- Base of a 9.5 kg robotic mower; carries everything and keeps the electronics dry to IP56.
- Datum: ground under the wheel axle, x rearward, z up, mm.
- Wheel drives on the axis x 0, z 95: outward seats at y ±137, spigots 44 across, motors 42 across that enter from outside.
- Caster at x −329: two flanged bearings 8 × 19 × 6, outer faces at z 76 and 111.5; 95 N sideways at z 29.
- Cutter at x −125: a cylinder of 72 slides through the floor; two 8 mm guide rods at x −67, y ±22, feet at z 92. The lead screw that sets its height stands at x −69, y 0, its 5 mm journal on the floor at z 100.
- Battery 42 × 140 × 41 at x 60, from below.
- Cover on top, sealed by a 3 mm soft cord, rim at z 122.
- Shell posts stand at (−351, 0, 110) and (78, ±127, 122).
- The shell floats 5 each way; four 6 mm shoulder screws hang from it through the tub at (−347, ±35, 110) and (104, ±120, 122) and end its travel.
- Steel nose weight, 22 × 22 and 130 across the mower, hangs under the nose: middle of its top at (−297.5, 0, 110.3), screws at y ±20.
- Wheels' inner faces at y ±147.
- One hand carries the mower by the tail.
- 20,000 a year.

One moulding holds axles, caster and cutter in line, so I make it in glass-filled polypropylene with 4 mm walls. The floor steps: it lies at 96 over the cutter and drops to 62 for drives and battery.

The mould opens vertically. A slide on each side forms an axle pad with its bore, just over 44 across, which lets the 42 mm motor through.

The caster's bearings must line up, but cores leave draft. That bore is therefore reamed to 18.93, which holds the 19 mm rings by 0.07. A 95 N knock at the wheel loads the lower bearing with 95 × 79.5/29.5 = 256 N, or about 3 MPa on its seat.

The left rod has a round seat. The right one stands in a slot 0.5 longer across the mower, so it takes its spacing from the carriage and cannot bind it.

Two low walls on the rim form a groove 4 wide and 2.3 deep, which squeezes the cord by 23%. The screw bosses stand outside it. A pocket under the tail, open below, is the carrying grip.

The part in CadQuery (millimetres):

```python
"""Tub."""

import math
import cadquery as cq

WHEEL_R = 95
AXLE_Z = WHEEL_R
SPINDLE_X = -125
SWIVEL_X = -329
CUT_HEIGHT, CUT_RANGE = 30, (20, 60)
FLOAT = 5  # the shell's travel each way
POSTS = [(-351, 0, 110), (78, -127, 122), (78, 127, 122)]  # their feet
SHANK_D = 6  # of the ISO 7379 shoulder screws
KEEPERS = [(-347, -35, 110), (-347, 35, 110), (104, -120, 122), (104, 120, 122)]  # holes in the tub that end the shell's float and lift
WALL = 4
BLEND = WALL / 2  # in the corners between walls
RIM_Z, FLANGE_T, FLANGE_W, SCREW_OUT = 122, 4, 17, 11.5
FLOOR_Z, BAY_Z, BAY_X, BASIN_X = 96, 62, -28, -286
NOSE = [(-370, 0, 400), (-366, 65, 26)]
NOSE_Z, NOSE_TOP, NOSE_RAMP = 86, POSTS[0][2], (-316, -304)
SIDES = [(-228, 83, 150), (-62, 118, 60), (48, 118, 14), (64, 96, 22), (106, 96, 16)]
BASIN = [(BASIN_X, NOSE[1][1] + (SIDES[0][1] - NOSE[1][1]) * (BASIN_X - NOSE[1][0]) / (SIDES[0][0] - NOSE[1][0]), 7), *SIDES]
CHEEK, CHEEK_Z = [(-341, 48, 5), (-317, 48, 5), (-317, 70.5, 4), (-341, 67.5, 11)], 56
GRIP, GRIP_Z, GRIP_WALL = [(103.5, 62), (128.5, 62, 10), (131, 0, 300)], 55, 3.2  # the carrying grip under the tail
FLOOR_RIBS = (-230, -182, -50)
GROOVE_W = 4
GROOVE_D = 2.3
COVER_Z = RIM_Z + GROOVE_D
COVER_BOSS_Z = COVER_Z - 14  # the lower end of the bosses for the cover's screws
WEIGHT_AT, WEIGHT_SCREWS, WEIGHT_PEG = (BASIN_X - SCREW_OUT, 0, COVER_BOSS_Z), [(0, -20), (0, 20)], 4.2  # the middle of the nose weight's top, and its fixings
VENT_AT = (-205, -45)
WELL_X, WELL_L, WELL_W, WELL_Z = 60, 44, 142, 106  # battery well
SOCKET_AT, SOCKET_HOLE = (52, 46), (14, 9, 2)  # the pack's socket in its roof
HATCH_SCREWS = [(WELL_X + dx, dy) for dx in (-32, 32) for dy in (-54, 0, 54)]
WELL = (WELL_L, WELL_W, 4)
BIG_PILOT = 3.1  # for 3.9 thread-forming screws
BIG_BOSS = 8.4
SMALL_PILOT, SMALL_BOSS = 2.3, 6.2  # for 2.9 thread-forming screws
PAD_Y, PAD_R, SPIGOT_D = 137, 26, 44
AXLE_SCREWS = [(-30, 13), (-20, -25), (20, -25), (30, 13)]
MOTOR_D = 42
BEARING_D = 19
SWIVEL_FLANGE, SWIVEL_SEAT = 1.5, BEARING_D - 0.07  # flanged F698 bearings in a reamed bore
SWIVEL_Z = (76, NOSE_TOP + SWIVEL_FLANGE)  # their outer faces
CUP_R = 36
RODS = [(58, -22), (58, 22)]
ROD_D = 8
ROD_Z = 92
NUT_Z = 119
THRUST_Z = NUT_Z + CUT_RANGE[0] - CUT_HEIGHT
LIFT_Z = 106.5
CLAMP_R = 50.5
MODULE = 1
GEAR_TEETH = 96
PINION_TEETH = 16
SCREW_X = SPINDLE_X + MODULE * (GEAR_TEETH + PINION_TEETH) / 2
LIFT_SCREWS = [(-34, -34), (-34, 34), (52, -41), (52, 41)]
MAIN_AT = (21, 0, 121)
MAIN_HOLES = [(-57, -76), (-57, 0), (-57, 76), (51, -62), (51, 0), (51, 62)]
COIL_AT = (-258, 0, 108)
COIL_HOLES = [(0, -38), (-8, 38)]
SUNK = 0.03  # a blend runs out so far under the face that it meets


def slope(degrees):
    return math.tan(math.radians(degrees))


def polar(r, degrees):
    return r * math.cos(math.radians(degrees)), r * math.sin(math.radians(degrees))


def both_sides(half):
    """A whole outline, anticlockwise, from its right half listed front to rear."""
    return [(p[0], -p[1], *p[2:]) for p in half] + [p for p in half[::-1] if p[1]]


def box_outline(length, width, radius, x=0, y=0):
    return [(x + i * length / 2, y + j * width / 2, radius) for i, j in ((-1, -1), (1, -1), (1, 1), (-1, 1))]


def outline(corners, z, grow=0.0):
    """An anticlockwise polygon with rounded corners (x, y, radius) at height z, grown all round."""
    points, ends = [cq.Vector(c[0], c[1], z) for c in corners], []
    for k, p in enumerate(points):
        a, b = (p - points[k - 1]).normalized(), (points[(k + 1) % len(points)] - p).normalized()
        turn = math.atan2(a.cross(b).z, a.dot(b))
        out = cq.Vector(a.y + b.y, -a.x - b.x, 0).normalized()
        p = p + out * (grow / math.cos(turn / 2))
        r = max(corners[k][2] + math.copysign(1, turn) * grow, 0.3) if corners[k][2:] and corners[k][2] else 0
        leg = r * abs(math.tan(turn / 2))
        ends.append((p - a * leg, p - out * math.copysign(r / math.cos(turn / 2) - r, turn), p + b * leg))
    edges = []
    for k, (start, middle, end) in enumerate(ends):
        if ends[k - 1][2] != start:
            edges.append(cq.Edge.makeLine(ends[k - 1][2], start))
        if start != end:
            edges.append(cq.Edge.makeThreePointArc(start, middle, end))
    return cq.Wire.assembleEdges(edges)


def drafted(corners, z0, z1, draft, grow=0.0, edge=0.0):
    """An outline drawn from z0 to z1; it narrows toward z1 by the draft, and its edge there may be rounded."""
    solid = cq.Solid.makeLoft([outline(corners, z0, grow), outline(corners, z1, grow - abs(z1 - z0) * slope(draft))], True)
    if edge:
        solid = solid.fillet(edge, solid.faces(">Z" if z1 > z0 else "<Z").Edges()).Solids()[0]
    return solid


def upright(corners):
    """A side profile with rounded corners (x, z, radius), as a wire at y = 0."""
    return outline(corners, 0).rotate((0, 0, 0), (1, 0, 0), 90)


def turned(profile):
    """A profile (r, z, and a radius where the corner is rounded) revolved about z."""
    return cq.Solid.revolve(upright(profile), [], 360, cq.Vector(0, 0, 0), cq.Vector(0, 0, 1))


def at_each(places, solid):
    return [solid.translate(cq.Vector(p[0], p[1], 0)) for p in places]


def pins(places, d, z0, z1, draft=0.0):
    """A round boss or core pin at each place: d across at z0, narrowing toward z1 by the draft."""
    r1 = d / 2 - abs(z1 - z0) * slope(draft)
    return at_each(places, turned([(0, z0), (d / 2, z0), (r1, z1), (0, z1)]))


def bosses(places, d, foot, end, draft, root):
    """A round boss at each place: d across where it stands on a face, and blended into that face with the radius root."""
    under, reach = foot - math.copysign(0.5, end - foot), d / 2 + root + 0.1
    profile = [(0, under), (reach, under), (reach, foot), (d / 2, foot, root), (d / 2 - abs(end - foot) * slope(draft), end), (0, end)]
    return at_each(places, turned(profile))


def holes(places, d, mouth, floor):
    """A cored hole at each place: d across half-way down, with the least draft."""
    return pins(places, d + abs(floor - mouth) * slope(0.6), mouth, floor, 0.6)


def seats(places, d, mouth, floor, lead):
    """A seat without draft at each place, behind a lead-in."""
    return at_each(places, turned([(0, mouth), (d / 2 + lead, mouth), (d / 2, mouth + math.copysign(lead, floor - mouth)), (d / 2, floor), (0, floor)]))


def new_edges(whole, *parts):
    """The edges of a combined solid that none of its parts has."""
    return cq.Compound.makeCompound(whole.Edges()).cut(*[edge for part in parts for edge in part.Edges()]).Edges()


def merged(base, radius, *features):
    """The base with features on it, each blended into it round its root."""
    whole = base.fuse(*features).clean().Solids()[0]
    return whole.fillet(radius, new_edges(whole, base, *features)).Solids()[0]


def carved(base, radius, *tools):
    """The base less the tools, with the edges of the cut rounded."""
    rest = base.cut(*tools).clean().Solids()[0]
    return rest.fillet(radius, new_edges(rest, base, *tools)).Solids()[0]


def cove(foot, head, turn, radius):
    """A blend in an upright square corner, from its foot to its head; unturned, the corner opens toward +x and +y."""
    reach = radius + 0.2
    section = outline([(-0.5, -0.5), (reach, -0.5), (reach, -SUNK), (-SUNK, -SUNK, radius), (-SUNK, reach), (-0.5, reach)], 0).rotate((0, 0, 0), (0, 0, 1), turn)
    return cq.Solid.makeLoft([section.translate(cq.Vector(*foot)), section.translate(cq.Vector(*head))], True)


def across(profile, y0, y1):
    """A side profile (x, z, and a radius where the corner is rounded), drawn from y0 to y1."""
    return cq.Solid.extrudeLinear(upright(profile), [], cq.Vector(0, y1 - y0, 0)).translate(cq.Vector(0, y0, 0))


def left_and_right(shape):
    return [shape, shape.mirror("XZ")]


def group(shapes):
    """Several shapes on one workplane, to be added or cut together."""
    return cq.Workplane().newObject(shapes)


def on_flange(side, part):
    """A screw's place on the flange, that part of the way along a side of the basin."""
    corners = [(BASIN_X, 0), *BASIN, (BASIN[-1][0], 0)]
    a, b = cq.Vector(*corners[side][:2], 0), cq.Vector(*corners[side + 1][:2], 0)
    way = (b - a).normalized()
    spot = a + (b - a) * part + cq.Vector(way.y, -way.x, 0) * -SCREW_OUT
    return spot.x, spot.y


COVER_SCREWS = both_sides([on_flange(*s) for s in ((0, 0.45), (1, 0.5), (2, 0.25), (2, 0.65), (3, 0.12), (3, 0.96), (5, 0.5), (6, 0.5))])
WEIGHT_PEGS = [(0, COVER_SCREWS[k][1]) for k in (0, -1)]  # on the two foremost bosses
LEFT = cq.Location((0, 0, AXLE_Z), (1, 0, 0), 90)  # a wheel's frame: z runs outward along the axle
RIGHT = cq.Location((0, 0, 0), (0, 0, 1), 180) * LEFT
TUBE_Z = SWIVEL_Z[0] + SWIVEL_FLANGE
CLAMP_SCREWS = [polar(CLAMP_R, 30 + 60 * k) for k in range(6)]


def spots(at, places):
    return [(at[0] + x, at[1] + y) for x, y in places]


def rod_seats(d, mouth, floor):
    """A round seat for the left guide rod, and a slot for the right one, which takes its distance from the carriage."""
    slot, lead = box_outline(ROD_D + 0.1, ROD_D + 0.6, 3.5, *RODS[1]), 0.5
    return [*seats(RODS[:1], d, mouth, floor, lead), drafted(slot, mouth, floor, 0), drafted(slot, mouth, mouth + math.copysign(lead, floor - mouth), 45, lead)]


def under_floor(wall):
    """What the cutter's room takes from the tub's underside."""
    top = FLOOR_Z + wall
    return across([(-400, NOSE_Z + wall), (BASIN_X - 12, NOSE_Z + wall), (BASIN_X - 6, top), (BAY_X + wall, top, BLEND + wall), (BAY_X + wall + 1, BAY_Z - 5), (-400, BAY_Z - 5)], -150, 150)


def over_nose(down=0.0):
    """All that lies over the nose's deck, which steps down from the rim."""
    (x0, x1), lean = NOSE_RAMP, down * slope(22.5)
    return across([(-420, NOSE_TOP - down), (x0 + lean, NOSE_TOP - down, BLEND + down), (x1 + lean, RIM_Z - down, BLEND + down / 2), (200, RIM_Z - down), (200, 200), (-420, 200)], -200, 200)


def tub_room():
    return carved(drafted(both_sides(BASIN), RIM_Z + 5, BAY_Z + WALL, 1, 5 * slope(1) - WALL, edge=BLEND), BLEND, under_floor(WALL))


floor, plate, basin = FLOOR_Z + WALL, RIM_Z - FLANGE_T, both_sides(BASIN)
well = box_outline(*WELL, WELL_X)
board_posts = spots(MAIN_AT, MAIN_HOLES)

# Hull with a pad for each axle housing, flange, basin and the hollow under the nose
hull = drafted(both_sides(NOSE + SIDES), RIM_Z + 5, BAY_Z, 1, 5 * slope(1), edge=3).cut(under_floor(0)).clean().Solids()[0]
bilges = [edge for edge in hull.Edges() if abs(edge.Center().z - FLOOR_Z) < 0.01 and abs(edge.Center().y) > NOSE[1][1]]
pads = [pins([(0, 0)], 2 * PAD_R, PAD_Y, SIDES[1][1] - WALL, -1)[0].moved(side) for side in (LEFT, RIGHT)]
tub = cq.Workplane(obj=merged(hull.fillet(WALL + BLEND, bilges).Solids()[0], BLEND, *pads)).cut(over_nose())
flange = cq.Solid.makeLoft([outline(basin, plate, -1), outline(basin, plate + 0.4, FLANGE_W - 0.1), outline(basin, RIM_Z, FLANGE_W)], True)
notches = [drafted(box_outline(32, 12, 0, 0, RIM_Z - AXLE_Z - 2), SIDES[1][1] + GROOVE_W + 2.6, PAD_Y, -2).moved(side) for side in (LEFT, RIGHT)]
tub = tub.union(group([merged(flange, BLEND, drafted(basin, RIM_Z - 1, plate - WALL, 1, -0.02 - SUNK)).cut(*notches)]))
pocket = drafted(both_sides([(BASIN[-1][0] - 20, GRIP[0][1]), *GRIP[1:]]), GRIP_Z - 1, plate, 1, -GRIP_WALL, edge=BLEND)
tub = tub.union(group([drafted(both_sides(GRIP), RIM_Z, GRIP_Z, 0.7, edge=1.2).cut(pocket)]))  # the carrying grip, open below
tail = [(BASIN[-1][0] - (RIM_Z - z) * slope(1), z) for z in (BAY_Z + 3, plate + 1)]  # where its sides blend into the hull
outside = cove(*((x, GRIP[0][1] - (RIM_Z - z) * slope(0.7), z) for x, z in tail), 0, 1.2)
inside = cove(*((x, GRIP[0][1] - GRIP_WALL - (z - GRIP_Z + 1) * slope(1), z) for x, z in tail), -90, 1.2)
tub = tub.union(group(left_and_right(outside) + left_and_right(inside)))
tub = tub.cut(tub_room())
hollow = drafted(both_sides([*NOSE, (BASIN_X + WALL + 1.5, BASIN[0][1] + 0.7, 5.8)]), RIM_Z, NOSE_Z - 1, -0.7, -WALL - 0.5)
tub = tub.cut(carved(hollow, 1.2, over_nose(FLANGE_T)))  # a small blend, or three walls would meet in a lump

# The seal's groove, screw bosses and ears for the rear posts and keepers
for inner in (-2, GROOVE_W):
    tub = tub.union(group([drafted(basin, RIM_Z - 1, COVER_Z, 0, inner + 2).cut(drafted(basin, RIM_Z - 2, COVER_Z + 1, 0, inner))]))
tub = tub.union(group(pins(COVER_SCREWS, BIG_BOSS, RIM_Z - 1, COVER_Z, 1) + pins(COVER_SCREWS, BIG_BOSS, RIM_Z - 1, COVER_BOSS_Z, 1) + pins(POSTS[1:], 32, RIM_Z, plate, 3) + pins(KEEPERS[2:], 27, RIM_Z, plate, 3)))
tub = tub.cut(group(holes(COVER_SCREWS, BIG_PILOT, COVER_Z, COVER_Z - 11.5) + [holes([(0, 0)], 10, 0, -FLANGE_T)[0].translate(cq.Vector(*foot)) for foot in POSTS]))
tub = tub.cut(group([pins([(0, 0)], SHANK_D + 2 * FLOAT + 0.05, -FLANGE_T, 0, -0.6)[0].translate(cq.Vector(*at)) for at in KEEPERS]))

# Two bosses and two pegs for the nose weight, outside the seal
tub = tub.union(group(pins(spots(WEIGHT_AT, WEIGHT_SCREWS), BIG_BOSS, RIM_Z - 1, COVER_BOSS_Z, 1) + pins(spots(WEIGHT_AT, WEIGHT_PEGS), WEIGHT_PEG, COVER_BOSS_Z + 1, COVER_BOSS_Z - 4, 3)))
tub = tub.cut(group(holes(spots(WEIGHT_AT, WEIGHT_SCREWS), BIG_PILOT, COVER_BOSS_Z, RIM_Z)))

# A hollow cheek each side of the caster, with its drain and a web behind it
web = across([(-321, CHEEK_Z), (-292, CHEEK_Z), (-286, FLOOR_Z + 1), (-286, floor), (-321, floor)], 60, 90).intersect(drafted([(-322, 66.6), (-280, 72), (-280, 75), (-322, 69.6)], floor, CHEEK_Z, 0.6, 0.03))
tub = tub.union(group(left_and_right(drafted(CHEEK, NOSE_TOP, CHEEK_Z, 1, edge=4).fuse(web))))
root = merged(drafted(CHEEK, NOSE_TOP - 1, NOSE_TOP - FLANGE_T + SUNK, 3, 1.5), 1.2, drafted(CHEEK, NOSE_TOP - 2, NOSE_TOP - 2 * FLANGE_T, 1, -2 * slope(1) - SUNK))
tub = tub.union(group(left_and_right(root.intersect(drafted(both_sides(NOSE + SIDES), RIM_Z, NOSE_Z, 0, -WALL / 2)))))
room, drain = drafted(CHEEK, NOSE_TOP, CHEEK_Z + 3, 1, -3, edge=1), pins([(-328, 58)], 5, CHEEK_Z, CHEEK_Z + 4)[0]
tub = tub.cut(group(left_and_right(room) + left_and_right(drain)))

# The caster's bearing tube and its ribs
tub = tub.union(group(bosses([(SWIVEL_X, 0)], 25.5, NOSE_TOP - FLANGE_T, TUBE_Z, 0.6, 1.5)))
rib = across([(11, TUBE_Z + 1), (13.2, TUBE_Z + 1), (19, NOSE_TOP - 1), (11, NOSE_TOP - 1)], -3, 3).intersect(drafted(box_outline(90, 2.4, 0), NOSE_TOP, SWIVEL_Z[0], 0.6))
tub = tub.union(group([rib.rotate((0, 0, 0), (0, 0, 1), a) for a in (-90, 0, 90)]).translate((SWIVEL_X, 0, 0)))
seat, mouth = SWIVEL_SEAT / 2, SWIVEL_SEAT / 2 + 0.4
bore = turned([(0, TUBE_Z), (mouth, TUBE_Z), (seat, TUBE_Z + mouth - seat), (seat, NOSE_TOP - mouth + seat), (mouth, NOSE_TOP), (0, NOSE_TOP)])
tub = tub.cut(bore.translate(cq.Vector(SWIVEL_X, 0, 0)))

# Floor ribs
ribs = [box_outline(2.4, 240, 0, x) for x in FLOOR_RIBS] + [box_outline(FLOOR_RIBS[-1] - FLOOR_RIBS[0], 2.4, 0, (FLOOR_RIBS[0] + FLOOR_RIBS[-1]) / 2, y) for y in (-60, 60)]
tub = tub.union(group([drafted(rib, floor - 1, floor + 5, 2).intersect(drafted(basin, RIM_Z, BAY_Z, 1, -WALL / 2)) for rib in ribs]))

# The cup's collar, bosses for the lift housing and the wiper's ring, and the feet of guide rods and lead screw
spindle = (SPINDLE_X, 0, 0)
tub = tub.union(group(pins([(0, 0)], 2 * CUP_R + 7, floor - 1, floor + 5, 1) + pins(LIFT_SCREWS, BIG_BOSS + 1, floor - 1, LIFT_Z, 1)).translate(spindle))
tub = tub.union(group(pins(CLAMP_SCREWS, SMALL_BOSS + 0.4, floor - 1, LIFT_Z - 0.5, 1) + pins(RODS, ROD_D + 5.6, FLOOR_Z + 1, ROD_Z - 2.6, 1)).translate(spindle))
tub = tub.cut(group(holes(LIFT_SCREWS, BIG_PILOT, LIFT_Z, FLOOR_Z + 1.4) + holes(CLAMP_SCREWS, SMALL_PILOT, FLOOR_Z, LIFT_Z - 3)).translate(spindle))
tub = tub.cut(group(pins([(0, 0)], 2 * CUP_R + 0.4, FLOOR_Z, floor + 5, -0.6) + rod_seats(ROD_D - 0.04, floor, ROD_Z)).translate(spindle))
tub = tub.union(group(pins([(SCREW_X, 0)], 11, floor - 1, THRUST_Z, 1)))
tub = tub.cut(group(holes([(SCREW_X, 0)], 5.3, THRUST_Z, floor) + holes([VENT_AT], 12.3, floor, FLOOR_Z)))

# Battery well, hatch bosses and board posts
tub = tub.union(merged(drafted(well, BAY_Z + 1, BAY_Z + WALL, 0, 6), BLEND, drafted(well, BAY_Z + 2, WELL_Z + 3, 0.7, 3, edge=4.5)))
tub = tub.union(group(pins(HATCH_SCREWS, BIG_BOSS, BAY_Z + 1, BAY_Z + 13, 1)))
tub = tub.cut(group([drafted(well, BAY_Z, WELL_Z, 0.7, edge=1.5), drafted(box_outline(*SOCKET_HOLE, *SOCKET_AT), WELL_Z, WELL_Z + 3, 1), *holes(HATCH_SCREWS, BIG_PILOT, BAY_Z, BAY_Z + 10.5)]))
for places, foot, top in ((board_posts[:3], floor, MAIN_AT[2]), (board_posts[3:], WELL_Z + 3, MAIN_AT[2]), (spots(COIL_AT, COIL_HOLES), floor, COIL_AT[2])):
    tub = tub.union(group(pins(places, SMALL_BOSS, top, foot - 1, -0.7)))
    tub = tub.cut(group(holes(places, SMALL_PILOT, top, foot - 0.5)))

# The bore and the screw bosses of each pad, and a saddle under each motor
for side in (LEFT, RIGHT):
    tub = tub.union(group([p.moved(side) for p in pins(AXLE_SCREWS, BIG_BOSS, PAD_Y, 115.5, -1)]))
    bore = turned([(0, 110), (SPIGOT_D / 2 + 0.1, 110), (SPIGOT_D / 2 + 0.35, PAD_Y - 1.6), (SPIGOT_D / 2 + 2.3, PAD_Y - 1.6), (SPIGOT_D / 2 + 2.3, PAD_Y), (0, PAD_Y)])
    tub = tub.cut(group([p.moved(side) for p in (bore, *holes(AXLE_SCREWS, BIG_PILOT, PAD_Y, 119), *holes([(-11.5, 24.3), (11.5, 24.3)], 2.8, PAD_Y, 115.6))]))
saddle = drafted(box_outline(34, 2.4, 0, 0, 45), BAY_Z + 1, AXLE_Z - 13, 0.7).cut(pins([(0, 0)], MOTOR_D + 0.6, 0, 60)[0].moved(RIGHT))
tub = tub.union(group(left_and_right(saddle)))

result = tub
```
